- Purpose: house the 230 V supply and back-up battery of a lifting machine, on its column.
- Datum: centre of the back face, x upward.
- Fixing: four M6 threads in two column clamps, at x = ±117.5 mm and y = ±50 mm.
- Contents, as length x width x height, each on two M4 screws along x: power supply 99 x 82 x 30 (screws 56 apart), breaker 82 x 36 x 77 (50), battery 110 x 84 x 90 (70), terminal strip 44 x 62 x 34 (30). Together about 1.5 kg.
- Cables, each through an M16 gland: mains and a 6 mm switch cable from below, 24 V out at the top.
- A 20 mm hose conduit runs down past the side at -y and needs two clips there. No hose may enter the box.
- The box must be earthed. Its lid, made to suit, takes four M4 screws.
- Dusty indoor shop; 30 a year.

Mains gear wants an earthed metal enclosure, so this is a tray of 1.9 mm DC01, laser-cut, folded and powder coated. Folding leaves each of its four corners with a 0.5 mm slot up its whole height and a 3.8 mm square notch at the back, which would let dust in to the mains terminals. So they are filled from inside with polyurethane sealant after coating, before the units go in, and wiped flush outside so that the lid still slips over.

The four units lie flat on the back in two columns. Battery and breaker end to end take 198 mm of length, and battery and power supply side by side set the width. With space for wiring at the ends, the box is 308 x 200 mm.

It is 156 mm deep. The battery's top is 92 mm from the back, and the switch cable's gland sits at 115 mm, so that cable passes over the battery. The other two glands are at 75 mm. All three holes are 16.3 mm.

An M4 stud in the back takes the earth leads. The powder coat insulates, so a toothed washer between the back and the first lug cuts through it to the steel. The washer is fitted with the leads; the box itself has only the stud's hole. The conduit's clips sit on rivet nuts in the side wall, 240 mm apart, which keeps air lines outside. Four more rivet nuts, 12 mm below the rim, take the lid's screws.

CAD program (build123d, mm):

```python
"""Power box."""

from collections import namedtuple
from build123d import *

CASE_T = 1.9
CLEARANCE = {3: 3.4, 4: 4.5, 5: 5.5, 6: 6.6, 8: 9, 10: 11, 12: 13.5, 16: 17.5, 20: 22}  # ISO 273 medium
LEAD_IN = 0.8
CORNERS = [(-1, -1), (1, -1), (-1, 1), (1, 1)]
CLAMP_Z = (1105, 1340)
Case = namedtuple("Case", "w h deep lip over", defaults=(0, 0))
POWER_CASE = Case(308, 200, 156, 42, 179)
CORNER_GAP = 0.5  # the corners are filled with sealant after coating
RIVET_NUT_D, RIVET_NUT_HEAD, RIVET_NUT_EDGE = 6, 1, 12  # M4
EX, EY, EZ = Vector(1, 0, 0), Vector(0, 1, 0), Vector(0, 0, 1)
LOW = (Align.CENTER, Align.CENTER, Align.MIN)
HIGH = (Align.CENTER, Align.CENTER, Align.MAX)
Holes = namedtuple("Holes", "kind d points along depth size pitch blind", defaults=(0, 0, False))


def spot(at=(0, 0, 0), z=EZ, x=None):
    """A place whose z axis points along z."""
    z = Vector(z)
    return Plane(origin=at, x_dir=x if x is not None else EY if abs(z.X) > 0.9 else EX, z_dir=z).location


def grid(w, h, z, at=(0, 0)):
    return [(at[0] + i * w / 2, at[1] + j * h / 2, z) for i, j in CORNERS]


def plain(d, points, depth, along=-EZ, kind="plain"):
    return Holes(kind, d, points, along, depth)


def clear(m, points, depth, along=-EZ):
    return Holes("plain", CLEARANCE[m], points, along, depth, m)


def drill(rows):
    """Cuts rows of holes into the part that is being built."""
    for row in rows:
        with Locations(*[spot(p, row.along) for p in row.points]):
            Cylinder(row.d / 2, row.depth, align=LOW, mode=Mode.SUBTRACT)
            if row.kind == "sunk":
                Cone(1.12 * row.size, 0.5, 1.12 * row.size - 0.5, align=LOW, mode=Mode.SUBTRACT)
            if row.kind in ("bored", "eased"):
                Cone(row.d / 2 + LEAD_IN, row.d / 2, LEAD_IN, align=LOW, mode=Mode.SUBTRACT)
            if row.kind == "bored":
                with Locations((0, 0, row.depth)):
                    Cone(row.d / 2, row.d / 2 + LEAD_IN, LEAD_IN, align=HIGH, mode=Mode.SUBTRACT)
            if row.blind:
                Cylinder(round(row.d - row.pitch, 1) / 2, row.depth + 2 * row.pitch, align=LOW, mode=Mode.SUBTRACT)


def fold_tray(w, h, deep, t):
    """A tray with its base on z = 0 and four sides folded up at a radius of one thickness; the sides on x cover the corners."""
    for plane, wide, long in ((Plane.XZ, w, h), (Plane.YZ, h, w)):
        with BuildSketch(plane) as channel:
            with Locations((0, deep)):
                RectangleRounded(wide, 2 * deep, 2 * t)
                RectangleRounded(wide - 2 * t, 2 * (deep - t), t, mode=Mode.SUBTRACT)
                Rectangle(2 * wide, 2 * deep, align=(Align.CENTER, Align.MIN), mode=Mode.SUBTRACT)
        extrude(channel.sketch, long / 2 - 2 * t, both=True)
    with Locations(((w - t) / 2, 0, 2 * t), ((t - w) / 2, 0, 2 * t)):
        Box(t, h, deep - 2 * t, align=LOW)
    with Locations((0, (h - t) / 2, 2 * t), (0, (t - h) / 2, 2 * t)):
        Box(w - 2 * (t + CORNER_GAP), t, deep - 2 * t, align=LOW)


def lid_of(case):
    """The lid that slips over a case."""
    return Case(case.w + 2 * (CASE_T + RIVET_NUT_HEAD) + 0.1, case.h + 2 * CASE_T + 0.6, case.lip)


def lid_holes(case, count=2):
    """The screws at both ends of a case: holes for rivet nuts in the case, wide clearance holes in its lid."""
    ys = [(case.h - 40) * (k / (count - 1) - 0.5) for k in range(count)]
    return ([plain(RIVET_NUT_D, [(i * case.w / 2, y, case.deep - RIVET_NUT_EDGE) for y in ys], CASE_T, -i * EX) for i in (-1, 1)],
            [clear(4, [(i * lid_of(case).w / 2, y, case.over - case.deep + RIVET_NUT_EDGE) for y in ys], CASE_T, -i * EX)._replace(d=5) for i in (-1, 1)])


def unit_holes(units):
    """Screw holes in a case's base for the units on it: (x, y, distance between their two screws)."""
    return clear(4, [(x + i * apart / 2, y, 0) for x, y, apart in units for i in (-1, 1)], CASE_T, EZ)


POWER_UNITS = {"Power supply": [(30, 48, 56)], "Breaker": [(50, -50, 50)], "Terminal strip": [(-62, 48, 30)], "Battery module": [(-52, -52, 70)]}
POWER_MOUNT = clear(6, grid(CLAMP_Z[1] - CLAMP_Z[0], 100, CASE_T), CASE_T)
GLANDS, POWER_CLIP_X, POWER_CLIP_Z = [(-1, 20, 75), (1, -40, 75), (-1, -20, 115)], 120, 60  # mains below, 24 V above, the foot switches below
GLAND_WAYS = [plain(16.3, [(i * POWER_CASE.w / 2, y, z)], CASE_T, -i * EX) for i, y, z in GLANDS]
POWER_CLIPS = plain(RIVET_NUT_D, [(i * POWER_CLIP_X, -POWER_CASE.h / 2, POWER_CLIP_Z) for i in (-1, 1)], CASE_T, EY)  # the hoses pass outside the mains box
EARTH_STUD = clear(4, [(-88, 0, 0)], CASE_T, EZ)


def all_units(units):
    return unit_holes([u for row in units.values() for u in row])


POWER_BOX_HOLES = [*lid_holes(POWER_CASE)[0], POWER_MOUNT, all_units(POWER_UNITS), *GLAND_WAYS, POWER_CLIPS, EARTH_STUD]
case = POWER_CASE
holes = POWER_BOX_HOLES

with BuildPart() as sheet:
    fold_tray(case.w, case.h, case.deep, CASE_T)
    drill(holes)

result = sheet.part
```
